Design a cover that closes the outer face of a small vehicle's wheel and keeps dirt off its axle nut. Distances run outward from the rim's flat seat, about the wheel's axis.

1. The seat is a flat ring from 114 to 164 mm diameter, with six M4 threads on a 128 mm circle.
2. The axle's end, 12 mm across, stands 1 mm out of the seat's plane.
3. The tyre begins at 164 mm diameter, and its sidewall stands 7 mm out.
4. The wheel turns at up to 130 rpm, scrapes along kerbs, and gets kicked.
5. Sun, rain and road dirt, 0 to 40 °C. It should keep its black colour without paint.
6. It comes off with a hand tool to reach the nut.
7. We need 400 a year.

Years of sun on unpainted plastic decide for ASA, which keeps its colour outdoors better than ABS. At 400 a year a simple open-and-shut mould is justified.

The cover is a disc of 162 mm diameter, 1 mm clear of the tyre all round. It rises in two steps to 7 mm at the middle, level with the sidewall, so it does not stand out as the first thing a kerb meets.

The inside follows the same steps. That keeps the wall near 3 mm, which cools evenly, and the steps stiffen the disc against a kick. The middle is hollowed by 4 mm, leaving 3 mm over the axle's end.

Six 4.5 mm holes match the rim's threads. They lie in the flat outer band, 3.5 mm thick, which rests on the seat.

CAD program (OpenSCAD, mm):

```openscad
// Wheel cover. About the wheel's axis, from its seat on the rim.

$fn = 192;
eps = 0.01;

clear_4 = 4.5;  // M4 clearance hole
rim_d = 164;
cover_screw_circle = 128;


module circle_of(d, count, start = 0) {
    for (k = [0 : count - 1])
        rotate([0, 0, start + 360 * k / count])
            translate([d / 2, 0, 0])
                children();
}


function wheel_cover_face() =
    let (r = rim_d / 2 - 1)
    [[r, 0], [r, 2], [r - 3, 3.5], [51, 3.5], [49, 5], [24, 5], [21, 7], [0, 7]];


difference() {
    rotate_extrude()
        polygon(concat(
            [[0, 4], [20, 4], [23, 2], [48, 2], [50.5, 0]],
            wheel_cover_face()
        ));

    circle_of(cover_screw_circle, 6)
        translate([0, 0, -eps])
            cylinder(d = clear_4, h = 5 + eps);
}
```
